We need a cover for the front of a machine stand, made as two pieces that meet on the centreline. It hides the works around a rotating steel neck.

Measure x from the centreline and z from the floor. The neck is 860 mm in diameter, centred at z = 1,330, and must never touch. The finished floor is at z = 6 and the roof's lower edge at z = 1,900.

The stand offers tapped M5 holes in its corner posts at x = ±515, z = 60, 1,080 and 1,840, and in its foot at x = ±40, z = 20. All lie in one plane. The stand holds 400 V equipment, so each piece must be earthed through its screws.

A gantry far wider than the neck turns 46 mm in front of that plane. The cover must come off with the gantry in place. Yearly need: 20 pieces.

With a wide gantry in front, a one-piece cover could never be drawn off over the neck. Split on the centreline, each half slides out sideways through the 44 mm that its own thickness leaves of the gap.

I cut the half flat from 2 mm DC01 sheet and powder-coat it: 529 mm wide, from z = 10 to 1,897. Round each screw hole both faces are masked and stay bare, so that the screws earth the sheet whichever way it is turned. It stays flat, because post and foot already support all but the corners above and below the neck. Both reach about 500 mm in from the post with nothing to bear on, and the lower one ends some 870 mm above the screw at the foot, but they carry only their own weight and have 44 mm of room before the gantry. A half circle of 438 mm radius leaves 8 mm round the neck.

Three M5 clearance holes lie along the outer post. A fourth, near the centreline at the foot, holds the long free corner below the neck.

The bottom edge runs straight, without a vent. A notch 10 mm high would end at z = 20, and the stand's solid foot stands right behind it up to z = 30, so no air would pass. Turned half round, the same blank serves the other side, since a flat sheet has no hand.

The part in CadQuery (millimetres):

```python
"""Front panel."""

import cadquery as cq

ISO_H = 1330
NECK_R = (350, 430)
FLOOR_T = 6
STAND_HALF = 600
STAND_Y = (1610, 2350)
ROOF_Z = 1900
PANEL_T = 2
PANEL_INSET = 70
PANEL_SCREW_INSET = 85
CLEARANCE = {3: 3.4, 4: 4.5, 5: 5.5, 6: 6.6, 8: 9, 10: 11, 12: 13.5, 16: 17.5, 20: 22}


def across(y):
    """The plane of x and z at y; its normal points to -y, out of the stand toward the gantry."""
    return cq.Workplane("XZ", origin=(0, y, 0))


PANEL_ROWS = (60, 1080, 1840)
SCREW_X = STAND_HALF - PANEL_SCREW_INSET
FRONT_SCREWS = [(SCREW_X, z) for z in PANEL_ROWS]
SILL_SCREWS = [(40, 20)]


def make_front_panel():
    left, right = 1, STAND_HALF - PANEL_INSET
    bottom, top = FLOOR_T + 4, ROOF_Z - 3
    panel = (
        across(STAND_Y[0])
        .moveTo((left + right) / 2, (bottom + top) / 2)
        .rect(right - left, top - bottom)
        .extrude(PANEL_T)
        .edges("|Y")
        .fillet(2)
    )
    neck = across(STAND_Y[0]).center(0, ISO_H).circle(NECK_R[1] + 8).extrude(PANEL_T)
    screws = (
        across(STAND_Y[0])
        .pushPoints(FRONT_SCREWS + SILL_SCREWS)
        .circle(CLEARANCE[5] / 2)
        .extrude(PANEL_T)
    )
    return panel.cut(neck).cut(screws)


result = make_front_panel()
```
